Two brush rollers lie end to end, and a short shaft between them runs in one bearing and carries torque from the first to the second. y = 0 is midway between the rollers.

- Bearing 6004, bore 20, from y = -12 to 0. Its outer ring can slide in the housing, so the inner ring must be held on the shaft both ways.
- The rollers end at y = ±17. Each end is a fork, 20 wide and 18 deep, that drops over the shaft from the side.
- An M6 screw through each fork's back, at y = ±26, pulls the fork on and takes the torque. The rollers come off when these screws are out.
- Peak torque 13 N m, if the second roller jams.
- Dust and dew; 200 a year.

The forks must slip on sideways while the bearing sits tight, so one nominal 20 mm shaft gets two fits. The middle 12 mm is ground to 20.01 for the turning inner ring. Both ends are 19.95, which leaves 0.05 in a fork and lets the bearing pass over them during assembly.

Circlips on both sides of the bearing hold its ring. The shaft can then float with the rollers as they grow.

It reaches y = ±34, 1 mm short of each fork's floor. An M6 thread crosses it at ±26. At 13 N m a screw sees 1300 N at the shaft's surface, about 73 MPa in its core, so one screw per fork will do.

Stainless 303 resists dew and turns and taps cleanly. The piece is turned on centres from 22 mm bar.

CAD program (FreeCAD, mm):

```python
"""Middle stub. It lies along z, which is the brief's y, with the same zero; its cross holes run along x."""

import math
import FreeCAD as App
import Part
from FreeCAD import Vector

MODULE_L = 2278
SEAM = 20  # between the two rows of modules
TABLE = 2 * MODULE_L + SEAM
MID = TABLE / 2
B6004_WIDTH = 12
CIRCLIP_GROOVE, CIRCLIP_SLOT = 19, 1.3  # DIN 471
SEAT_20 = 20.01
SLIP_20 = 19.95  # ends that lie in the fork of a roller
LEAD = 0.5  # lead-in chamfer
CENTRE_D = 4  # centre holes, 60 degrees
ROLLER_END = MID - 17
FORK_L = 18
FORK_PLAY = 1
ROLLER_SCREW = FORK_L / 2
STUB_IN = FORK_L - FORK_PLAY
MIDDLE_GAP = MID - ROLLER_END
END = MIDDLE_GAP + STUB_IN

# diameter, start and end of each step, with the circlip grooves beside the seat
steps = [
    (SLIP_20, -END, -B6004_WIDTH - CIRCLIP_SLOT),
    (CIRCLIP_GROOVE, -B6004_WIDTH - CIRCLIP_SLOT, -B6004_WIDTH),
    (SEAT_20, -B6004_WIDTH, 0),
    (CIRCLIP_GROOVE, 0, CIRCLIP_SLOT),
    (SLIP_20, CIRCLIP_SLOT, END),
]
cylinders = [Part.makeCylinder(d / 2, end - start, Vector(0, 0, start)) for d, start, end in steps]
stub = cylinders[0].multiFuse(cylinders[1:]).removeSplitter()

rims = [e for e in stub.Edges if abs(abs(e.CenterOfMass.z) - END) < 0.001]
stub = stub.makeChamfer(LEAD, rims)

# cross holes
cuts = [Part.makeCylinder(6 / 2, 2 * SEAT_20, Vector(-SEAT_20, 0, place), Vector(1, 0, 0))
        for place in (-MIDDLE_GAP - ROLLER_SCREW, MIDDLE_GAP + ROLLER_SCREW)]

# centre holes
depth = CENTRE_D / 2 / math.tan(math.radians(30))
cuts.append(Part.makeCone(CENTRE_D / 2, 0, depth, Vector(0, 0, -END), Vector(0, 0, 1)))
cuts.append(Part.makeCone(CENTRE_D / 2, 0, depth, Vector(0, 0, END), Vector(0, 0, -1)))

result = stub.cut(cuts)
Part.show(result)
```
